This plate closes the top of a spraying drone's body and takes the push of four arms, up to 1.5 kN from each diagonal at full thrust. Measured from the body's centre, it lies on eight clamp blocks, two on each diagonal at radii of 100 and 154 mm, each with M3 screws 17.5 mm clockwise and 22 mm anticlockwise of the diagonal, seen from above, and on eight M3 posts at (±125, ±34) and (±34, ±125). It carries a tray on M3 spacers at (±50, ±50). An 84 mm square circuit board below must lift out through it, and M3 leg screws at x = ±102 and ±110, y = ±7, ±61 and ±75 need a key from above. The canopy's walls stand 138 mm out on the flats, with flutes for screws at (±70, ±140.5) and (±140.5, 21); on the inside each flute has a radius of 8.5 mm, centred 0.9 mm nearer the middle at this height. Battery leads and the pump's three wires are tied along the underside. 300 a year.

The plate works mainly in its own plane, so thin sheet will do: 1.52 mm 6061-T6, laser-cut and anodised.

- **Centre window.** 86 mm square, it lets the 84 mm board through. With four equal pushes the strips round it act as a ring. Each carries 1.5 / √2 = 1.06 kN. Beside a cable tie's hole that falls on (23 − 3.4) × 1.52 mm, or 36 MPa. That is low for the alloy, but so thin a strip may buckle, so it needs a proof load.
- **Side windows.** Four openings of 44 × 64 mm save mass and let fingers in.
- **Leg screws.** Eight slots 7 mm wide pass the 5.5 mm screw heads and their key. The eight screws at y = ±7 are reached through the side windows. Four of them, at x = ±110, lie only 0.4 mm inside the edge, so they are put in before the plate and tightened through it with a ball-ended key.
- **Outline.** An octagon 137 mm to its flats leaves about 1 mm to the canopy. Scallops of 12 mm radius clear the flutes.
- **Edges.** The five windows have a 0.4 mm chamfer on both sides. Leads cross them underneath, and with a chamfer there alone, fingers reaching in from above would pass sharp laser-cut edges. Three pairs of holes take the cable ties. They have the same chamfer on both sides, as the nylon would otherwise bear on sharp rims.

The model, in build123d:

```python
"""Upper plate."""

import math
from build123d import *

ARM_Z = 435  # the arms' axes over the floor
ARM_ANGLES = (45, 135, 225, 315)
M3_CLEAR = 3.4
PLATE_GAP = 44
LOWER_T = 1.9
UPPER_T = 1.52
DECK_Z = ARM_Z - PLATE_GAP / 2  # top of the lower plate
BELLY_Z = DECK_Z - LOWER_T
UPPER_HALF, UPPER_CORNER = 137, 159
EDGE_BREAK = 0.4  # on both sides of the windows, which leads and fingers pass, and of the ties' holes
CLAMP_RADII = (100, 154)
CLAMP_SCREWS = (-17.5, 22)
POSTS = [(sx * x, sy * y) for x, y in ((125, 34), (34, 125)) for sx in (1, -1) for sy in (1, -1)]
BOARD = 84
BOARD_CORNER = 4
WINDOW = BOARD + 2  # the board lifts out through the upper plate
LEAD_D = 6
WIRE_D = 1.8
LEAD_TIES, WIRE_TIE = [(-20, -60), (20, -60)], (-55, 14)  # where the leads are tied to the upper plate
TRAY_HOLE = 50
FLUTE_R = 7
FLUTE_X = 70
FLUTE_Y = 21
RIM_SCREW = 140.5
RIM_SCREWS = [(sx * FLUTE_X, sy * RIM_SCREW) for sx in (1, -1) for sy in (1, -1)] + [(s * RIM_SCREW, FLUTE_Y) for s in (1, -1)]
SKID_X = 300
FOAM_D = 34
SKID_Z = FOAM_D / 2
LEAN, LEG_Y = 23.5, 68
LEG_YS = (-LEG_Y, 0, LEG_Y)
SIN, COS = math.sin(math.radians(LEAN)), math.cos(math.radians(LEAN))
LEG_L = (BELLY_Z - SKID_Z) / COS
SOCKET_SCREWS = [(x, y) for x in (-27, -19) for y in (-7, 7)]
KEY_SLOT = 7  # over those screws, at the end legs only
SOCKET_X = SKID_X - LEG_L * SIN


def turned(point, angle):
    """A point of a sketch, turned about its origin."""
    c, s = math.cos(math.radians(angle)), math.sin(math.radians(angle))
    return (point[0] * c - point[1] * s, point[0] * s + point[1] * c)


def octagon(half, corner):
    """The body's outline: a square whose corners are cut square to the arms."""
    with BuildSketch() as outline:
        Rectangle(2 * half, 2 * half)
        Rectangle(2 * corner, 2 * corner, rotation=45, mode=Mode.INTERSECT)
        fillet(outline.vertices(), 6)
    return outline.sketch


CLOSED_SIDES, SLIT_SIDES = ([turned((r, y), a) for a in ARM_ANGLES for r in CLAMP_RADII] for y in CLAMP_SCREWS)
CLAMP_BOLTS = CLOSED_SIDES + SLIT_SIDES
SOCKET_BOLTS = [(s * (SOCKET_X + x), leg + y) for s in (1, -1) for leg in LEG_YS for x, y in SOCKET_SCREWS]
TRAY_BOLTS = [turned((TRAY_HOLE, TRAY_HOLE), 90 * k) for k in range(4)]
LEAD_PAIR, WIRE_ROW = 2 * (LEAD_D + 0.1), 3 * (WIRE_D + 0.1)  # the widths that the ties go round
TIE_HOLES = ([(x + s * (LEAD_PAIR / 2 + 1.2), y) for x, y in LEAD_TIES for s in (1, -1)]
             + [(WIRE_TIE[0], WIRE_TIE[1] + s * (WIRE_ROW / 2 + 1.2)) for s in (1, -1)])
UPPER_HOLES = CLAMP_BOLTS + POSTS + TRAY_BOLTS + TIE_HOLES

with BuildPart() as plate:
    with BuildSketch():
        add(octagon(UPPER_HALF, UPPER_CORNER))
        with Locations(*RIM_SCREWS):
            Circle(FLUTE_R + 5, mode=Mode.SUBTRACT)  # room for the canopy's flutes
        with Locations(*UPPER_HOLES):
            Circle(M3_CLEAR / 2, mode=Mode.SUBTRACT)
        RectangleRounded(WINDOW, WINDOW, BOARD_CORNER + 1, mode=Mode.SUBTRACT)
        with PolarLocations(88, 4):
            RectangleRounded(44, 64, 12, mode=Mode.SUBTRACT)
        corner_screws = [(x, y) for x, y in SOCKET_BOLTS if abs(y) > LEG_Y / 2]
        for inner, outer in zip(corner_screws[::4] + corner_screws[1::4], corner_screws[2::4] + corner_screws[3::4]):
            SlotCenterPoint((Vector(inner) + Vector(outer)) / 2, outer, KEY_SLOT, mode=Mode.SUBTRACT)
    extrude(amount=UPPER_T)
    under, *_, top = plate.faces().sort_by(Axis.Z)
    rims = []
    for face, z in ((under, 0), (top, UPPER_T)):
        wires = face.inner_wires()
        rims += wires.sort_by(SortBy.LENGTH)[-5:]  # the windows
        rims += [wires.sort_by_distance((x, y, z))[0] for x, y in TIE_HOLES]
    chamfer([e for rim in rims for e in rim.edges()], EDGE_BREAK)

result = plate.part
```
